A lifting boom pivots between two cheeks on top of an upright tube. This is the cheek on the side from which the pivot bolt goes in; the bolt is clamped to the opposite cheek and only passes through this one.

From the pivot's axis:
- The upright is 50 mm square. Its front face is 55 mm behind the axis, its rear face 105 mm, and its top 30 mm above.
- The cheek lies flat on the upright's side and can be welded there.
- The bolt's shank is 20 mm.
- The boom's hub turns between the cheeks, which are 50 mm apart.
- Load on this cheek: 1.6 kN, mostly pulling away from the upright, plus 1.3 kN when someone shoves the boom's tip sideways.

Nothing may stand above the upright's top, where a cap is welded on. 120 are needed yearly.

This is a flat plate in S235, 7.94 mm thick, laser-cut, with the bolt hole cut undersize. Once both cheeks are welded on, it is reamed to 20 mm in line with the opposite cheek's hole, so that the shank slides through without rattling.

The outline is 60 mm high, with a 30 mm radius round the pivot. Its top edge is then level with the upright's top and leaves the cap free. It runs back 94 mm from the axis, which lays 39 mm of it on the upright and stops 11 mm short of the rear face, so that the weld can go round the end.

Taken together, the loads come to 2.9 kN. Beside the hole 40 x 7.94 mm remains, which gives 9 MPa, and the bolt presses on its hole with 18 MPa. The thickness is for stiffness: the cheek holds the bolt 55 mm in front of the upright and has to keep the boom from wagging sideways.

The model, in build123d:

```python
"""Boom cheek."""

from math import asin, atan2, cos, dist, hypot, sin
from build123d import *

T8 = 7.94
PIVOT_X = 350
CHEEK_R = 30
CHEEK_BACK = 256
PIN_D = 20


def belt(*wheels):
    """The outline of a belt run anticlockwise round wheels (x, y, r). r = 0 is a corner, r < 0 a hollow."""
    runs = []
    for (x0, y0, r0), (x1, y1, r1) in zip(wheels, wheels[1:] + wheels[:1]):
        way = atan2(y1 - y0, x1 - x0) + asin((r0 - r1) / hypot(x1 - x0, y1 - y0))
        runs.append(((x0 + r0 * sin(way), y0 - r0 * cos(way)), (x1 + r1 * sin(way), y1 - r1 * cos(way)), (cos(way), sin(way))))
    with BuildSketch() as outline:
        with BuildLine():
            for (a, b, way), (c, _, _) in zip(runs, runs[1:] + runs[:1]):
                Line(a, b)
                if dist(b, c) > 1e-6:
                    TangentArc(b, c, tangent=way)
        make_face()
    return outline.sketch


def holes(d, points, normal=(0, 0, 1), depth=None):
    """Holes square to a face of the piece being built; right through, if no depth is given."""
    for point in points:
        with Locations(Plane(Vector(*point), z_dir=normal)):
            Hole(d / 2, depth)


bore = PIN_D

back = CHEEK_BACK - PIVOT_X
with BuildPart() as plate:
    extrude(belt((back, -CHEEK_R, 0), (0, 0, CHEEK_R), (back, CHEEK_R, 0)), amount=T8)
    holes(bore, [(0, 0)])

result = plate.part
```
